The control box of a solar raft needs a removable top that keeps out water jets to IP66; ten a year. Taking the box's centre as origin, its flange is 290 mm wide and 1,440 mm long. M6 threads lie 135 mm either side of the centreline at ±80, ±240, ±400, ±550 and ±690 mm, with one more on the centreline at each end, ±710 mm. A soft gasket is squeezed from 6 to 4 mm there, between spacers. Crews must see fuses and reset breakers without taking the top off: a bought window covers an opening of 170 × 370 mm, centred at +55 mm, and has M5 threads in its underside 95 mm either side of the centreline, at its middle and 185 mm each way.

Nothing here needs a bend, so the lid is one flat sheet of 5052 aluminium, laser-cut to the flange's 290 × 1,440 mm and powder-coated.

Thickness is a matter of sealing. Between screws up to 160 mm apart, the gasket pushes the sheet up. Taking its pressure as 50 kPa over a 26 mm strip, 4 mm sheet bows about 0.2 mm. That is small beside the gasket's 2 mm of squeeze.

There are 22 holes of 6.6 mm for the M6 screws. The window's opening is cut at full size with 10 mm corners, and six 5.5 mm holes round it let its screws come from inside. They can't be undone from outside while the box is shut, and their heads stay out of the rain.

The model, in build123d:

```python
"""Box lid."""

from collections import namedtuple
from build123d import *

LOW = (Align.CENTER, Align.CENTER, Align.MIN)
UP = (0, 0, 1)
BOTH = (-1, 1)
CLEAR = {3: 3.4, 4: 4.5, 5: 5.5, 6: 6.6, 8: 9, 10: 11, 12: 13.5, 16: 17.5}  # ISO 273 medium
PITCH = {3: 0.5, 4: 0.7, 5: 0.8, 6: 1, 8: 1.25, 10: 1.5, 12: 1.75, 16: 1.5, 22: 1.5, 24: 1.5}  # from M16 on, the fine threads of glands and panel parts
BOX_L = 1392
BOX_W = 250
BOX_T = 4
BOX_RIM_W = 20
BOX_SCREW_ROWS = (80, 240, 400, 550, 690)  # from the box's middle toward each end
FLAP_Y = 55
FLAP_W = 170
FLAP_L = 370
FLAP_EDGE = 20
FLAP_SCREWS = [(x * (FLAP_W + FLAP_EDGE) / 2, y * FLAP_L / 2) for x in BOTH for y in (-1, 0, 1)]
BOX_SCREWS = [*[(x * (BOX_W + BOX_RIM_W) / 2, s * y) for x in BOTH for s in BOTH for y in BOX_SCREW_ROWS], *[(0, y * ((BOX_L + BOX_RIM_W) / 2 + BOX_T)) for y in BOTH]]
Bore = namedtuple("Bore", "at along d depth thread pitch", defaults=(0, 0))  # thread: how deep it is tapped; pitch: if not the usual one


def drill(bores):
    """Cuts holes into the part that is being built; a tapped one runs on at its core size."""
    for d, depth, thread, pitch in dict.fromkeys(bore[2:] for bore in bores):
        with Locations(*[Plane(bore.at, z_dir=bore.along) for bore in bores if bore[2:] == (d, depth, thread, pitch)]):
            Cylinder(d / 2, thread or depth, align=LOW, mode=Mode.SUBTRACT)
            if thread:
                Cylinder((d - (pitch or PITCH[d])) / 2, depth, align=LOW, mode=Mode.SUBTRACT)


def box_flange(thick, opening, holes):
    with BuildPart() as part:
        with BuildSketch():
            RectangleRounded(BOX_W + 2 * BOX_RIM_W, BOX_L + 2 * (BOX_T + BOX_RIM_W), 10)
            if opening:
                RectangleRounded(BOX_W - 2 * BOX_T - 4, BOX_L - 4, 4, mode=Mode.SUBTRACT)
        extrude(amount=thick)
        drill(holes)
    return part.part


LID_HOLES = [Bore((x, y, 0), UP, CLEAR[6], BOX_T) for x, y in BOX_SCREWS]

with BuildPart() as part:
    add(box_flange(BOX_T, False, LID_HOLES))
    with BuildSketch():
        with Locations((0, FLAP_Y)):
            RectangleRounded(FLAP_W, FLAP_L, 10)
            with Locations(*FLAP_SCREWS):
                Circle(CLEAR[5] / 2)
    extrude(amount=BOX_T, mode=Mode.SUBTRACT)

result = part.part
```
